This base joins a worm reducer and a bearing pedestal into one tilt drive, 150 a year, which is lowered onto a machine's shelf. The shaft through both must stay in line. Measure x forward from that shaft and y from the reducer's middle.

- Shelf: M16 threads at x = -136 and 112, y = -169 and 124; 16 mm dowels at (-142, -101) and (58, 124).
- Reducer: M14 bolts at (±100, ±60), threaded into raised pads. The pads and this base share 57 mm of height, with a 2 mm shim.
- Pedestal: 40 mm plate, 200 mm long, centred at y = -111.
- Reducer stay: comes down at x = 156, M10 screws at y = ±50.
- A 176 mm motor hangs past at (-250, 63).

At y = -167 the pinion's teeth lift with 14 kN and push rearward with 14 kN. A tilt stop can load the pedestal with 64 kN; at full tilt it pushes up and rearward, 43° from upright.

Alignment matters more here than strength, so the base is a thick plate: 32 mm S235, 324 x 343 mm. Half the thickness would bend eight times as much. If all 64 kN lifted the pedestal, 58 mm from the near bolts, it would see 64 x 235/293 x 58 = 2.98 kN m, or about 57 MPa past the dowel hole.

It is flame-cut, and pedestal and pads are welded on. After stress relief, the sole, the pads' tops and the holes are machined with the bearing's bore, so weld distortion is cut away.

The near bolts lie 2 mm from the pinion's middle plane and so take nearly all its lift. The dowels take the rearward push: even all 14 kN on one 16 mm pin is only 70 MPa. The stop at full tilt pushes harder: 64 x sin 43° = 44 kN rearward, or 217 MPa if one pin took it all. A plain steel pin shears at about 300 MPa, and the bolts' grip helps, so the pins hold.

A scallop in the rear edge leaves 12 mm round the motor. Under each M14 thread a 15 mm hole lets the tap run out. The front edge carries two M10 threads for the stay.

The part in OpenSCAD (millimetres):

```openscad
// Drive base. Its top is on z = 0. The shaft runs over x = 12, and the reducer's middle is at y = -271.

$fn = 96;
eps = 0.01;

DOWEL_D = 16;
BOX_130_L = 292;
BOX_130_ALONG = 200;
BOX_130_ACROSS = 120;
BOX_063_A = 63;
BOX_PITCH = 250;
BASE_REAR = -156;
BASE_T = 32;
BASE_NEAR_Y = -465;
BASE_FAR_Y = -122;
SHAFT_AHEAD = 12;
TILT_Y = -271;
SCALLOP_AT = [SHAFT_AHEAD - BOX_PITCH, TILT_Y + BOX_063_A];  // base and shelf give way to the tilt motor
SCALLOP_R = 100;
BASE_BOLTS = [for (x = [-124, 124], y = [-440, -147]) [x, y]];
BASE_HOLE = 18;
BASE_DOWELS = [[-130, -372], [70, -147]];  // take the teeth's 14 kN along the shelf
STAY_R = 10;
STAY_SCREW_PITCH = 100;
STAY_X = BOX_130_L / 2 + STAY_R;  // from the tilt pinion's axis
BASE_FRONT = SHAFT_AHEAD + STAY_X;
M10_PITCH = 1.5;
BOX_FEET = [for (i = [-1, 1], s = [-1, 1])
    [SHAFT_AHEAD + i * BOX_130_ALONG / 2, TILT_Y + s * BOX_130_ACROSS / 2]];
TAP_RUN_OUT = 15;

// Holes down from z = 0.
module drill(places, d, depth) {
    for (place = places)
        translate([place[0], place[1], -depth])
            cylinder(d = d, h = depth + eps);
}

// Blind threads, drilled three pitches deeper.
module tap(places, d, pitch, depth) {
    drill(places, d, depth);
    drill(places, d - pitch, depth + 3 * pitch);
}

// The base's plan, less the tilt motor's room.
module base_outline() {
    difference() {
        translate([BASE_REAR, BASE_NEAR_Y])
            square([BASE_FRONT - BASE_REAR, BASE_FAR_Y - BASE_NEAR_Y]);
        translate(SCALLOP_AT)
            circle(SCALLOP_R, $fn = 360);
    }
}

difference() {
    translate([0, 0, -BASE_T])
        linear_extrude(BASE_T)
            base_outline();
    drill(BASE_BOLTS, BASE_HOLE, BASE_T + eps);
    drill(BASE_DOWELS, DOWEL_D, BASE_T + eps);
    drill(BOX_FEET, TAP_RUN_OUT, BASE_T + eps);
    translate([BASE_FRONT, 0, 0])
        rotate([90, 0, 90])
            tap([for (s = [-1, 1]) [TILT_Y + s * STAY_SCREW_PITCH / 2, -BASE_T / 2]], 10, M10_PITCH, 20);
}
```
